This is the insulating body of an eight-way network plug, 20 million a year; installers must see the wires through it. In mm from the jack's stop face and the underside, the body is 11.68 wide and 6.60 high (both ± 0.10), and its nose reaches at most 2.34 ahead. Latch shoulders sit 5.89 behind, 6.10 wide and 2.77 ± 0.10 down, and must rise to 1.53; a 3.25 lever ends 14.61 to 15.88 behind. Eight contact plates, 0.35 thick and 3.8 long, at 1.016 pitch and centred 1.4 behind, are driven down 1.15 until their edges are 6.02 up. Each has a 1.5 stem, 1.86 over barbs, and beside it two arches 0.85 wide, whose tops are stop faces 0.6 below its edge; its ends hang 1.25 below. Three points at 0.6 pitch, 3.9 below, reach 0.34 from its mid-plane: seen from the cable, the middle one to the left and the outer two to the right. Wires reach 1.02 and the jacket 6; crimper punches press about 16 and 4.8 behind, and a cable pull is 50 N.

Clear polycarbonate shows the wires and can yield once in a hinge. At this volume everything is injection moulded in one piece, with a rear slide for the cable's way.

Channels of 1.04, centred 2.5 up, put each wire in reach of the points and end at a 1.1 front wall. Each contact slot is 0.35 wide with a 1.56 throat for the barbs to bite. Two saddles at 5.42 stop the plate at its height and tie the thin partitions together.

The far punch folds a wedge on a 0.4 hinge into the jacket, where a lip catches it. The near one sinks a bar onto the wires. A recess between them cores out thick plastic.

The latch leaf is 1.0 thick at its root. Its tip travels 4.2, which lifts the shoulders about 1.38 against the 1.17 needed from 2.70 down. At 50 N the root is near yield unless the jack supports it, so that needs a test.

The model, in FreeCAD:

```python
"""Housing: x runs from the cable mouth to the nose, with the stop face at 20.3; z is up from the underside."""

import FreeCAD as App
import Part
from FreeCAD import Vector
from math import radians, sqrt, tan

WIDTH, HEIGHT, REAR_H = 11.68, 6.6, 7.9
WAYS, PITCH, CRIMP_H = 8, 1.016, 6.02
REAR_X, STOP_X, FRONT_X = 7.7, 20.3, 21.4  # step of the raised rear, stop face, front face
GUIDE_W, GUIDE_Z = 0.58, 5.6  # grooves for the jack's spring wires
RELIEF_X, RELIEF_Z = 20.75, 4.9  # ahead of the blades they are deeper, so that a spring at 24 degrees rests on gold
CREST_Z, LEAD_IN, CREST_BREAK = 6.5, 1.0, 0.3  # the partitions' top (6.50 to 6.70), and its bevels at the front and rear
DIP_Z, DIP_R = 6.1, 1.2  # they dip beside the blades' middle, where the melt would come last
NOSE_L, NOSE_R = 2.3, 0.7
LATCH_W, LEVER_W = 6.1, 3.25
CATCH_X, CATCH_DROP, TIP_X = STOP_X - 5.89, 2.7, STOP_X - 14.7  # locking shoulders (2.67 to 2.87 deep) and lever end
PARTING_Z = 1.5  # also the top of the stop face and of the nose
DRAFT, CORNER_R, EDGE_R = 0.5, 0.4, 0.3
MARK_X, MARK_Y, MARK_D, MARK_DEEP = 1.7, 4.1, 1.5, 0.08  # ejector marks
SEAM, SEAM_W = (2.9, 6.6), 10.8  # step round the window, left by its mould insert
ROOT_X, ROOT_GAP, LEAF_T, SHOULDER_T = 21.3, 0.4, 1.0, 1.1
LEVER_X, LEVER_DROP, LEVER_GAP = 16.5, 3.2, 4.2  # its start on the leaf, its depth at the shoulders, its tip's travel
LEVER_MID_T, LEVER_T, LEVER_R = 1.4, 1.05, 0.3  # stiff enough to lift the shoulders to 1.3 under the body
CHAMBER_W, ROOF_Z, ARCH_Z, FLOOR_Z = 9.5, 5.7, 1.9, 1.1
NECK, NECK_Z = (3.7, 4.7), 5.45  # the roof steps down under the wedge
MOUTH_TOP, MOUTH_L, FLARE, FLARE_L = 6.9, 1.6, 0.2, 0.3
CHAMBER_X, FUNNEL_X, CHANNEL_X = 6.8, 9.6, 10.8
CHANNEL_D, CHANNEL_Z, RIB_GAP = 1.04, 2.5, 0.6
EASE = 0.1  # the funnel's ramps run so far past the ribs' crests
POCKET_W, POCKET_Z, POCKET_DRAFT, POCKET_R = 9.6, 4.1, 1.5, 0.2
RECESS, RECESS_RAMP = (8.1, 13.9), 2.2
GROOVE, LEDGE_X, TOOTH_L, TOOTH_Z = (14.9, 17.1), 16.2, 0.35, 4.9
BAR_W, BAR_FOOT, BAR_H, BAR_DRAFT, BAR_WEB = 7.6, 0.55, 1.0, 5, 0.25  # wire bar at the bottom of the groove
WINDOW, WINDOW_W = (2.7, 6.4), 9.1
WEDGE_X, WEDGE_W = 3.45, 6.9
RIDGE_X, RIDGE_Z, RIDGE_LAND = 4.65, 8.0, 0.4
NUB_X, NUB_Y, NUB_W, NUB_Z, NUB_FOOT = 4.1, 2.0, 0.5, 8.1, 6.0
LIP_RAMP, NUB_PLAY = 0.85, 0.3  # the rear wall slopes down to the lip that catches the ridge
HINGE, HINGE_T, HINGE_R = (5.15, 6.3), 0.4, 0.15  # the web on its nose side
BLADE_W = 3.8
BLADE_T = 0.35
BLADE_X = 18.9
HEAD_H = 1.25
PRONG_PITCH = 0.6
PRONG_GAP = 0.3
ARCH_W, ARCH_H, ARCH_R = 0.85, 0.6, 0.25
SLOT_PLAY = 0.03
POINT_T, POINT_GAP = 0.08, 0.52  # the points stand 0.52 apart, to either side of 24 AWG copper (0.51)
PRONGS = [(-PRONG_PITCH, 1), (0, -1), (PRONG_PITCH, 1)]
ROW_W = (WAYS - 1) * PITCH + CHANNEL_D
WAY_Y = [(k - (WAYS - 1) / 2) * PITCH for k in range(WAYS)]
PRONG_W, STEM_W = PRONG_PITCH - PRONG_GAP, 3 * PRONG_PITCH - PRONG_GAP
NOSE_DROP, CATCH_GAP = ROOT_GAP + LEAF_T, CATCH_DROP - SHOULDER_T
LEAN = tan(radians(DRAFT))


def path(*points):
    """Straight edges through points (x, z)."""
    return Part.makePolygon([Vector(x, 0, z) for x, z in points]).Edges


def arc(*points):
    """An arc through three points (x, z)."""
    return Part.Arc(*[Vector(x, 0, z) for x, z in points]).toShape()


def tangent_arc(start, heading, end):
    """An arc between two points (x, z) that sets out along heading."""
    chord = Vector(end[0] - start[0], 0, end[1] - start[1])
    turn = Vector(heading[0], 0, heading[1]).normalize() + Vector(chord).normalize()
    middle = turn * (chord.Length / turn.Length**2)
    return arc(start, (start[0] + middle.x, start[1] + middle.z), end)


def plate(edges, width):
    """A plate with an outline in x and z, its width centred on y = 0."""
    face = Part.Face(Part.Wire(edges))
    return face.translated(Vector(0, -width / 2, 0)).extrude(Vector(0, width, 0))


def round_corners(shape, z, radius):
    """Round the corners that a plate's outline has at z."""
    edges = [e for e in shape.Edges if abs(e.CenterOfMass.y) < 1e-6 and abs(e.CenterOfMass.z - z) < 1e-6]
    return shape.makeFillet(radius, edges)


def rectangle(x0, x1, width, z):
    """A level rectangle, its width centred on y = 0."""
    y = width / 2
    return Part.makePolygon([Vector(x0, -y, z), Vector(x1, -y, z), Vector(x1, y, z), Vector(x0, y, z), Vector(x0, -y, z)])


def body_outline(x0, x1, z):
    """The drafted body's outline at z, with rounded corners."""
    radius = CORNER_R - LEAN * abs(z - PARTING_Z)
    rear, front, side = x0 + CORNER_R, x1 - CORNER_R, WIDTH / 2 - CORNER_R
    centres = [(front, side), (rear, side), (rear, -side), (front, -side)]
    corners = [
        Part.makeCircle(radius, Vector(x, y, z), Vector(0, 0, 1), 90 * k, 90 * (k + 1))
        for k, (x, y) in enumerate(centres)
    ]
    edges = []
    for corner, following in zip(corners, corners[1:] + corners[:1]):
        start = corner.valueAt(corner.LastParameter)
        end = following.valueAt(following.FirstParameter)
        edges += [corner, Part.makeLine(start, end)]
    return Part.Wire(edges)


def block(x0, x1, z):
    """A drafted length of the body from the parting to z, with rounded edges."""
    body = Part.makeLoft([body_outline(x0, x1, PARTING_Z), body_outline(x0, x1, z)], True, True)
    return body.makeFillet(EDGE_R, [e for e in body.Edges if abs(e.CenterOfMass.z - z) < 1e-6])


def pocket(x0, x1, width, top, floor, ramp=0):
    """A drafted pocket; with a ramp, its rear wall slopes forward by so much."""
    inset = (top - floor) * tan(radians(POCKET_DRAFT))
    rear, front = x0 + (ramp or inset), x1 - inset
    return Part.makeLoft(
        [rectangle(x0, x1, width, top), rectangle(rear, front, width - 2 * inset, floor)], True, True
    )


def trough(x, width, side, bottom):
    """The cable's way at x, without its roof: upright sides on an arched floor."""
    left, right = Vector(x, -width / 2, side), Vector(x, width / 2, side)
    walls = Part.makePolygon([left, Vector(x, -width / 2, REAR_H), Vector(x, width / 2, REAR_H), right])
    return Part.Wire(walls.Edges + [Part.Arc(right, Vector(x, 0, bottom), left).toShape()])


def cable_way():
    """The room for the cable, narrowing from the mouth to the channels, which run straight to the front wall."""
    low, high, rise = CHANNEL_Z - RIB_GAP / 2 + EASE, CHANNEL_Z + RIB_GAP / 2 - EASE, LEAN * CHAMBER_X
    neck = (CHAMBER_X, NECK_Z - LEAN * (CHAMBER_X - NECK[1]))
    way = Part.makeLoft(
        [
            trough(0, CHAMBER_W + 2 * FLARE, ARCH_Z - FLARE / 2, FLOOR_Z - FLARE / 2),
            trough(FLARE_L, CHAMBER_W, ARCH_Z, FLOOR_Z),
            trough(CHAMBER_X, CHAMBER_W - 2 * rise, ARCH_Z + rise, FLOOR_Z + rise),
            trough(FUNNEL_X, ROW_W + 2 * EASE, low, low - EASE / 2),
            trough(CHANNEL_X, ROW_W - CHANNEL_D / 2, low + EASE / 2, low),
        ],
        True,
        True,
    )
    # the roof: flared at the mouth, stepped under the wedge, then a curved ramp down to the channels
    slope = (-1, 0.25)  # the ramp's slope at the channels
    step = (NECK[0], ROOF_Z - LEAN * (NECK[0] - MOUTH_L))
    roof = plate(
        [
            tangent_arc((CHANNEL_X, high), slope, neck),
            *path(neck, (NECK[1], NECK_Z), step, (MOUTH_L, ROOF_Z)),
            tangent_arc((MOUTH_L, ROOF_Z), (MOUTH_L - step[0], ROOF_Z - step[1]), (0, MOUTH_TOP)),
            *path((0, MOUTH_TOP), (0, 0), (CHANNEL_X, 0), (CHANNEL_X, high)),
        ],
        2 * WIDTH,
    )
    # eight channels between seven low ribs, which rise out of the ramps side by side
    length, row_w = STOP_X - CHAMBER_X, ROW_W - CHANNEL_D
    row = Part.makeBox(length, row_w, RIB_GAP, Vector(CHAMBER_X, -row_w / 2, CHANNEL_Z - RIB_GAP / 2))
    channels = row.multiFuse([
        Part.makeCylinder(CHANNEL_D / 2, length, Vector(CHAMBER_X, y, CHANNEL_Z), Vector(1, 0, 0))
        for y in WAY_Y
    ]).removeSplitter()
    return way.common(roof).fuse(channels)


def leaf_z(x):
    """z of the leaf's outer face."""
    run, drop = ROOT_X - CATCH_X, CATCH_DROP - NOSE_DROP
    radius = (run**2 + drop**2) / (2 * drop)
    return -NOSE_DROP - radius + sqrt(radius**2 - (ROOT_X - x) ** 2)


def blade_slot():
    """The room for one blade, about its middle; without draft, as it grips the blade."""
    throat, arch, end = STEM_W / 2 + SLOT_PLAY, STEM_W / 2 + ARCH_W - SLOT_PLAY, BLADE_W / 2 + SLOT_PLAY
    saddle_z, pocket_z = CRIMP_H - ARCH_H, CRIMP_H - HEAD_H - 2 * SLOT_PLAY
    right = [(throat, CHANNEL_Z), (throat, saddle_z), (arch, saddle_z), (arch, pocket_z), (end, pocket_z), (end, HEIGHT)]
    reach = POINT_GAP / 2 + POINT_T + SLOT_PLAY
    flank = (reach + BLADE_T / 2) / 2
    # a throat that the barbs bite, two saddles that stop the blade, and a pocket for each end
    section = path(*right, *[(-x, z) for x, z in right[::-1]], right[0])
    slot = round_corners(plate(section, BLADE_T), saddle_z, ARCH_R)
    for x, side in PRONGS:  # a way in the side wall for each set prong
        prong = Part.makePolygon([
            Vector(x + PRONG_W / 2, 0, CHANNEL_Z),
            Vector(x + PRONG_W / 2, -side * flank, CHANNEL_Z),
            Vector(x, -side * reach, CHANNEL_Z),
            Vector(x - PRONG_W / 2, -side * flank, CHANNEL_Z),
            Vector(x - PRONG_W / 2, 0, CHANNEL_Z),
            Vector(x + PRONG_W / 2, 0, CHANNEL_Z),
        ])
        slot = slot.fuse(Part.Face(prong).extrude(Vector(0, 0, HEIGHT - CHANNEL_Z)))
    return slot


housing = block(0, REAR_X, REAR_H).fuse(block(REAR_X / 2, FRONT_X, HEIGHT)).fuse(block(0, STOP_X, 0))

# Nose and leaf, whose slope leads the locking shoulders at its end into the jack; then the finger lever
nose_x = STOP_X + NOSE_L
latch = plate(
    [
        *path((nose_x, PARTING_Z), (LEVER_X, PARTING_Z), (LEVER_X, 0), (ROOT_X, 0)),
        tangent_arc((ROOT_X, 0), (1, 0), (ROOT_X, -ROOT_GAP)),
        tangent_arc((ROOT_X, -ROOT_GAP), (-1, 0), (CATCH_X, -CATCH_GAP)),
        *path((CATCH_X, -CATCH_GAP), (CATCH_X, -CATCH_DROP)),
        arc((CATCH_X, -CATCH_DROP), (LEVER_X, leaf_z(LEVER_X)), (ROOT_X, -NOSE_DROP)),
        *path((ROOT_X, -NOSE_DROP), (nose_x - NOSE_R, -NOSE_DROP)),
        tangent_arc((nose_x - NOSE_R, -NOSE_DROP), (1, 0), (nose_x, -NOSE_DROP + NOSE_R)),
        *path((nose_x, -NOSE_DROP + NOSE_R), (nose_x, PARTING_Z)),
    ],
    LATCH_W,
)
lever = plate(
    [
        *path(
            (CATCH_X, -LEVER_DROP),
            (LEVER_X, leaf_z(LEVER_X)),
            (CATCH_X, -CATCH_GAP),
            (TIP_X, -LEVER_GAP),
            (TIP_X, -LEVER_GAP - LEVER_T),
        ),
        arc(
            (TIP_X, -LEVER_GAP - LEVER_T),
            ((TIP_X + CATCH_X) / 2, -(LEVER_GAP + CATCH_GAP) / 2 - LEVER_MID_T),
            (CATCH_X, -LEVER_DROP),
        ),
    ],
    LEVER_W,
)
lever = round_corners(lever, -LEVER_GAP - LEVER_T, LEVER_R)
housing = housing.fuse(latch).fuse(lever)

# Middle recess, stepped cross groove, and the wedge's window, whose rear wall is grooved to pass the nubs
base, hinge_z, bar_z = NECK_Z - 0.2, NECK_Z + HINGE_T, CHANNEL_Z + CHANNEL_D / 2 + BAR_WEB
recess = pocket(*RECESS, POCKET_W, HEIGHT, POCKET_Z, RECESS_RAMP)
recess = recess.makeFillet(POCKET_R, [e for e in recess.Edges if e.CenterOfMass.z < HEIGHT - 1e-6])
housing = (
    housing.cut(recess)
    .cut(pocket(*GROOVE, POCKET_W, HEIGHT, GUIDE_Z))
    .cut(pocket(GROOVE[0], LEDGE_X, POCKET_W, HEIGHT, bar_z))
    .cut(pocket(*WINDOW, WINDOW_W, REAR_H, base, LIP_RAMP))
    .cut(pocket(*SEAM, SEAM_W, REAR_H, REAR_H - MARK_DEEP))
)
for y in (NUB_Y, -NUB_Y):
    housing = housing.cut(pocket(WINDOW[0], RIDGE_X, NUB_W + NUB_PLAY, REAR_H, base).translated(Vector(0, y, 0)))

bar_x, bar_inset = (GROOVE[0] + LEDGE_X) / 2, BAR_H * tan(radians(BAR_DRAFT))
bar_top = BAR_FOOT / 2 - bar_inset
bar = Part.makeLoft(
    [
        rectangle(bar_x - BAR_FOOT / 2, bar_x + BAR_FOOT / 2, BAR_W, bar_z),
        rectangle(bar_x - bar_top, bar_x + bar_top, BAR_W - 2 * bar_inset, bar_z + BAR_H),
    ],
    True,
    True,
)
housing = housing.fuse(bar)

# Jacket wedge, hinged at the front. Pressed down, its foot pinches the jacket to 2.6 and its ridge goes 0.24 under the lip,
# so that a pull on the cable turns it against the lip. The long hinge is what gives: its fold moves toward the wall,
# from where the ridge just clears the lip, and the jacket's push then sends the ridge back under it.
wedge = plate(
    path(
        (WEDGE_X, base),
        (WINDOW[1], base),
        (WINDOW[1], hinge_z + HINGE_T),
        (HINGE[1], hinge_z),
        (HINGE[0], hinge_z),
        (RIDGE_X, RIDGE_Z),
        (RIDGE_X - RIDGE_LAND, RIDGE_Z - RIDGE_LAND / 2),
        (WEDGE_X, base),
    ),
    WEDGE_W,
)
housing = housing.fuse(round_corners(wedge, hinge_z, HINGE_R))
nub = plate(
    path(
        (NUB_X - RIDGE_LAND, NUB_FOOT),
        (RIDGE_X, NUB_FOOT),
        (RIDGE_X, NUB_Z),
        (NUB_X, NUB_Z),
        (NUB_X - RIDGE_LAND, NUB_FOOT),
    ),
    NUB_W,
)
for y in (NUB_Y, -NUB_Y):
    housing = housing.fuse(nub.translated(Vector(0, y, 0)))

housing = housing.cut(cable_way())

# The comb: eight guide grooves, each with its relief, a notch in the ledge and a blade's slot.
# The standard's pitch leaves partitions of 0.44 to 0.67, so the saddles tie them together and feed them from below.
spread = LEAN * HEIGHT
for x0, x1, width, z in (
    (LEDGE_X, FRONT_X, GUIDE_W, GUIDE_Z),
    (RELIEF_X, 2 * FRONT_X - RELIEF_X, GUIDE_W - 2 * LEAN * (GUIDE_Z - RELIEF_Z), RELIEF_Z),
    (LEDGE_X - TOOTH_L, LEDGE_X + TOOTH_L, GUIDE_W, TOOTH_Z),
):
    groove = Part.makeLoft(
        [
            rectangle(x0, x1, width, z),
            rectangle(x0 - spread, x1 + spread, width + 2 * spread, z + HEIGHT),
        ],
        True,
        True,
    )
    for y in WAY_Y:
        housing = housing.cut(groove.translated(Vector(0, y, 0)))
slot = blade_slot()
for y in WAY_Y:
    housing = housing.cut(slot.translated(Vector(BLADE_X, y, 0)))
crest = plate(
    path(
        (GROOVE[1] - CREST_BREAK, CREST_Z - 2 * CREST_BREAK),
        (GROOVE[1] + CREST_BREAK, CREST_Z),
        (FRONT_X - LEAD_IN, CREST_Z),
        (FRONT_X, CREST_Z - LEAD_IN),
        (FRONT_X, REAR_H),
        (GROOVE[1] - CREST_BREAK, REAR_H),
        (GROOVE[1] - CREST_BREAK, CREST_Z - 2 * CREST_BREAK),
    ),
    2 * WAY_Y[-1],
)
dip = Part.makeCylinder(DIP_R, 2 * WAY_Y[-1], Vector(BLADE_X, -WAY_Y[-1], DIP_Z + DIP_R), Vector(0, 1, 0))
housing = housing.cut(crest.fuse(dip))

for y in (MARK_Y, -MARK_Y):
    mark = Part.makeCylinder(MARK_D / 2, 2 * MARK_DEEP, Vector(MARK_X, y, REAR_H - MARK_DEEP))
    housing = housing.cut(mark)

result = housing.removeSplitter()
Part.show(result)
```
